- Keeps the spray and dust of a robot's drive wheel away from the electrics beside it.
- Datum: the floor plate's top, and the wheel's middle plane. The tyre is 200 across and 50 wide, its axis 50 mm above the plate. It moves 6.3 mm up and down.
- A gearbox nose, 80 mm across, enters from inboard on the axis and moves with the wheel.
- Inboard, screw heads reach to 37 mm from the middle plane. Outboard, a side frame stands at 39 mm; the cover behind it, at 43 mm, closes that side.
- The electrics' tray lies inboard too, 130 to 134 mm above the plate. Its edge runs 37 mm from the middle plane, but from 104 mm ahead of the axis onward it reaches out to 13 mm.
- The part goes in from outside through an arch in that frame, 310 long and 165 high.
- Fixing: two M4 threads in the floor plate, 29 mm outboard of the middle plane and 125 mm ahead of and behind the axis.
- No load beyond thrown grit.
- 40 a year.

The shape is a deep half-shell with a window, two feet and rounded corners. In sheet metal that means several bent and welded pieces; a mould does not pay for 40. Sintered nylon powder makes it in one piece with 2.5 mm walls.

The shell is 233 long, 164.5 high and 76 deep, and just passes the arch. Inside, 12 mm stay free above the tyre, so nearly 6 mm remain when the wheel is at its highest. The back wall stands in the gap between screw heads and tyre, 6.5 mm from the tyre. The open side reaches 3 mm into the frame's arch and ends 1 mm short of the cover. A shell 72 deep would end inboard of the frame and leave 5 mm, through which spray could get round its edge to the electrics.

The window is 96 wide and 102 high, open at the bottom, so the housing slides in over the gearbox nose and lets it move. The large corners, 85 mm in radius, follow the tyre and clear the front part of the tray by about 3 mm. Each foot is 4 mm thick with a 5.5 mm hole, which gives the M4 some play.

CAD program (CadQuery, mm):

```python
"""Wheel housing. Keeps the tyre's spray from the electrics; the side cover stands before its open side. Drawn where it stands on the robot's right:
x runs outboard from the robot's middle, with the wheel's middle plane at x = 255; y = 0 is at the axis, and z = 0 is the floor plate's top."""

import cadquery as cq

SKIN_HOLE_D = 5.5
ARCH, ARCH_X, ARCH_WALL, ARCH_CORNER, ARCH_WINDOW = (233, 164.5, 76), 221, 2.5, 85, (96, 102)  # the wheel housing: long, high, deep
ARCH_FOOT, ARCH_SCREWS = (19, 17, 4), (284, 125)
SIDES = (-1, 1)


def arch(length, height, depth, corner):
    """A block on the floor with rounded upper corners, from the housing's inboard face outward."""
    return (
        cq.Workplane("XY", origin=(ARCH_X, 0, 0))
        .box(depth, length, height, centered=(False, True, False))
        .edges("|X and >Z")
        .fillet(corner)
    )


length, height, depth = ARCH
outer = ARCH_X + depth

housing = arch(length, height, depth, ARCH_CORNER).faces(">X or <Z").shell(-ARCH_WALL)
housing = housing.cut(arch(*ARCH_WINDOW, depth, ARCH_WINDOW[0] / 2 - 4))

feet = (
    cq.Workplane("XY")
    .pushPoints([(outer - ARCH_FOOT[0] / 2, side * (length + ARCH_FOOT[1] - ARCH_WALL) / 2) for side in SIDES])
    .rect(ARCH_FOOT[0], ARCH_FOOT[1] + ARCH_WALL)
    .extrude(ARCH_FOOT[2])
)
screw_holes = (
    cq.Workplane("XY")
    .pushPoints([(ARCH_SCREWS[0], side * ARCH_SCREWS[1]) for side in SIDES])
    .circle(SKIN_HOLE_D / 2)
    .extrude(ARCH_FOOT[2])
)

result = housing.union(feet).cut(screw_holes)
```
